- Screens the rear of a network plug and joins the cable's foil and drain wire to the jack's side fingers.
- Datum, mm: x back from the front of the brow over the plug's contacts, 0.85 behind the tip of its nose; z up from its contact face.
- Plastic body inside: 11.24 × 6.16, ending at x 23; front steps at x 7.68 (top), 8.18 (sides), 10.18 (bottom). Side lugs from x 19.85, z 1.9 to 4.4, 0.22 high. Side pockets from x 5.2, z 1.95 to 4.65.
- Roof open 3.8 wide behind x 14.8, 9.1 wide behind x 21.8; cable below, its top near z 5.6.
- Jack: outside 11.68 × 6.6.
- Latch above: pressed just past release, its stop rib, 1.2 wide in the middle, lands on this part's top near x 8.2.
- Clamp flap in the floor, x 14.2 to 20.4, 8 wide: a punch 6 wide drives it in 1.3 at x 15, through this part, which then holds it.
- Sleeve barb: 5 wide, back at x 19.65, reaching z 0.25.
- Fitted from behind by machine. -40 to 85 °C.
- 2,000,000 a year.

One blank does the screening, the earthing and the holding of the clamp. Brass C260, 0.2 thick, folds into the 0.22 step round the body and can be stretched. It is stamped and folded in a progressive die, then tinned over nickel.

Two slots, 9 wide, leave a strap from x 15 to 18 across the bottom. The punch stretches its front edge from 9 to 6 + 2√(1.5² + 1.3²) = 10.0, about a tenth. The arch stays and props the flap; its spring-back must be tested. The rear slot ends at x 19.8 and also catches the sleeve's barb, with 0.15 of play.

The side panels end in tongues whose tips turn in by 15°, so the jack's fingers ride up them. Notches at the rear snap in front of the lugs. From the top, two legs 1.1 wide fold down and forward through the open roof, with their undersides at z 5.67, to meet the foil.

The model, in CadQuery:

```python
"""Shield."""

import math

import cadquery as cq

WIDTH = 11.68
HEIGHT = 6.6
LENGTH = 23.0
CLAMP_W = 8.0
SLIT = 0.5
WINDOW_W = CLAMP_W + 2 * SLIT
STRAP_X, STRAP_L, STRAP_SLOTS = 15.0, 3.0, (0.6, 1.8)  # along the plug; the sleeve's barb snaps into the rear slot
SHEET = 0.2
BEND_R = 0.4
TRIM_R = 0.2
PLAY = 0.02
CORNER_R = BEND_R + SHEET
FLAT_Y = WIDTH / 2 - CORNER_R
TOP_X, SIDE_X, BOTTOM_X = 7.7, 8.2, 10.2  # front edges
SIDE_END, FINGER_END, BOTTOM_END = 21.5, 21.2, 22.3  # rear edges
RELIEF_Z, RELIEF_END, RELIEF_R, REAR_RELIEF_X = 0.9, 14.3, 0.45, 20.4  # slots along the corners
TONGUE_W, TONGUE_X, TIP_L, TIP_ANGLE, TIP_R = 2.4, 6.8, 0.95, 15, 1.0
TONGUE_Z = ((HEIGHT - TONGUE_W) / 2, (HEIGHT + TONGUE_W) / 2)
NOTCH_X, NOTCH_Z = 19.7, (1.7, 4.6)
OPENING_X, OPENING_Y, OPENING = 18.3, 3.6, (4.2, 2.1, 0.7)
SEAM_GAP, JOG_X, JOG = 0.1, 12.1, 1.2
SLOTS = [(STRAP_X - STRAP_SLOTS[0], STRAP_X), (STRAP_X + STRAP_L, STRAP_X + STRAP_L + STRAP_SLOTS[1])]  # either side of the clamp's strap
TAB_X, TAB_Y, TAB_R = 21.8, 4.2, 0.16
TAB_DROP, LEG_L, LEG_Y = 0.21, 6.8, (0.4, 1.5)  # two springy legs in the roof's open crown, on which the clamp presses foil and drain wire


def rounded(corners):
    """A sketch from (x, y, radius) corners."""
    points = [c[:2] for c in corners]
    outline = cq.Sketch().polygon(points + points[:1])
    for x, y, r in corners:
        if r:
            outline = outline.vertices(cq.selectors.NearestToPointSelector((x, y, 0))).fillet(r).reset()
    return outline


shield = (
    cq.Workplane("XY", origin=(TONGUE_X, 0, 0))
    .box(BOTTOM_END - TONGUE_X, WIDTH, HEIGHT, centered=(False, True, False))
    .edges("|X")
    .fillet(CORNER_R)
)
cavity = (
    cq.Workplane("XY", origin=(TONGUE_X, 0, SHEET))
    .box(BOTTOM_END - TONGUE_X, WIDTH - 2 * SHEET, HEIGHT - 2 * SHEET, centered=(False, True, False))
    .edges("|X")
    .fillet(BEND_R)
)
shield = shield.cut(cavity)

# Side panels: corner slots and tongue in front, notch and finger behind
panel = cq.Workplane("XZ").workplane(offset=FLAT_Y)
front_trim = panel.placeSketch(
    rounded([(0, -PLAY, 0), (RELIEF_END, -PLAY, RELIEF_R), (RELIEF_END, RELIEF_Z, RELIEF_R), (SIDE_X, RELIEF_Z, TRIM_R),
             (SIDE_X, TONGUE_Z[0], TRIM_R), (0, TONGUE_Z[0], 0)])
).extrude(CORNER_R)
rear_trim = panel.placeSketch(
    rounded([(LENGTH, 0, 0), (LENGTH, HEIGHT, 0), (SIDE_END, HEIGHT, 0), (SIDE_END, NOTCH_Z[1], TRIM_R),
             (NOTCH_X, NOTCH_Z[1], TRIM_R), (NOTCH_X, NOTCH_Z[0], TRIM_R), (FINGER_END, NOTCH_Z[0], TRIM_R),
             (FINGER_END, RELIEF_Z, TRIM_R), (REAR_RELIEF_X, RELIEF_Z, TRIM_R), (REAR_RELIEF_X, 0, 0)])
).extrude(CORNER_R)
for trim in (front_trim, front_trim.mirror("XY", (0, 0, HEIGHT / 2)), rear_trim):
    shield = shield.cut(trim).cut(trim.mirror("XZ"))

# Bottom plate
shield = shield.cut(cq.Workplane("XY").box(BOTTOM_X, 2 * FLAT_Y, SHEET, centered=(False, True, False)))
for front, rear in SLOTS:
    slot = (
        cq.Workplane("XY", origin=(front, 0, 0))
        .box(rear - front, WINDOW_W, SHEET, centered=(False, True, False))
        .edges("|Z")
        .fillet(TRIM_R)
    )
    shield = shield.cut(slot)

# Top plates
roof = cq.Workplane("XY", origin=(0, 0, HEIGHT - SHEET))
shield = shield.cut(roof.box(TOP_X, 2 * FLAT_Y, SHEET, centered=(False, True, False)))
shield = shield.cut(roof.center(SIDE_END, 0).box(LENGTH, 2 * FLAT_Y, SHEET, centered=(False, True, False)))
for y in (OPENING_Y, -OPENING_Y):
    opening = (
        cq.Workplane("XY", origin=(OPENING_X, y, HEIGHT - SHEET))
        .box(OPENING[0], OPENING[1], SHEET, centered=(True, True, False))
        .edges("|Z")
        .fillet(OPENING[2])
    )
    shield = shield.cut(opening)


def on_bend(radius, angle):
    """A point on the tongue's bend, the angle counted from its root."""
    a = math.radians(angle)
    return (TONGUE_X - radius * math.sin(a), WIDTH / 2 - SHEET - TIP_R + radius * math.cos(a))


# Tongue tips, turned in so that the jack's fingers ride up them
tip = (
    cq.Workplane("XY", origin=(0, 0, HEIGHT / 2))
    .moveTo(*on_bend(TIP_R + SHEET, 0))
    .threePointArc(on_bend(TIP_R + SHEET, TIP_ANGLE / 2), on_bend(TIP_R + SHEET, TIP_ANGLE))
    .polarLine(TIP_L, 180 + TIP_ANGLE)
    .polarLine(SHEET, 270 + TIP_ANGLE)
    .lineTo(*on_bend(TIP_R, TIP_ANGLE))
    .threePointArc(on_bend(TIP_R, TIP_ANGLE / 2), on_bend(TIP_R, 0))
    .close()
    .extrude(TONGUE_W / 2, both=True)
)
shield = shield.union(tip).union(tip.mirror("XZ"))
shield = (
    shield.edges()
    .filter(lambda e: e.Center().x < TONGUE_X - TIP_L and e.Length() < TONGUE_W / 2)
    .fillet(TRIM_R)
)

# The top plates are folded down behind the roof, and a ground leg runs from each into the cavity
tab = (
    cq.Workplane("XZ")
    .moveTo(SIDE_END, HEIGHT)
    .lineTo(TAB_X, HEIGHT)
    .tangentArcPoint((TAB_R + SHEET, -TAB_R - SHEET))
    .line(0, -TAB_DROP)
    .line(-SHEET, 0)
    .line(0, TAB_DROP)
    .tangentArcPoint((-TAB_R, TAB_R))
    .lineTo(SIDE_END, HEIGHT - SHEET)
    .close()
    .extrude(TAB_Y, both=True)
)
leg = (
    cq.Workplane("XZ")
    .workplane(offset=LEG_Y[0])
    .moveTo(TAB_X - LEG_L, HEIGHT - SHEET - 2 * TAB_R - TAB_DROP)
    .line(LEG_L, 0)
    .tangentArcPoint((TAB_R, TAB_R))
    .line(0, TAB_DROP)
    .line(SHEET, 0)
    .line(0, -TAB_DROP)
    .tangentArcPoint((-TAB_R - SHEET, -TAB_R - SHEET))
    .line(-LEG_L, 0)
    .close()
    .extrude(LEG_Y[1] - LEG_Y[0])
)
shield = shield.union(tab).union(leg).union(leg.mirror("XZ"))

# Jogged seam
seam = [(0, -JOG), (JOG_X, -JOG), (JOG_X + JOG, 0), (LENGTH, 0)]
gap = (
    cq.Workplane("XY", origin=(0, 0, HEIGHT / 2))
    .polyline([(x, y - SEAM_GAP / 2) for x, y in seam] + [(x, y + SEAM_GAP / 2) for x, y in reversed(seam)])
    .close()
    .extrude(HEIGHT)
)
shield = shield.cut(gap)

result = shield
```
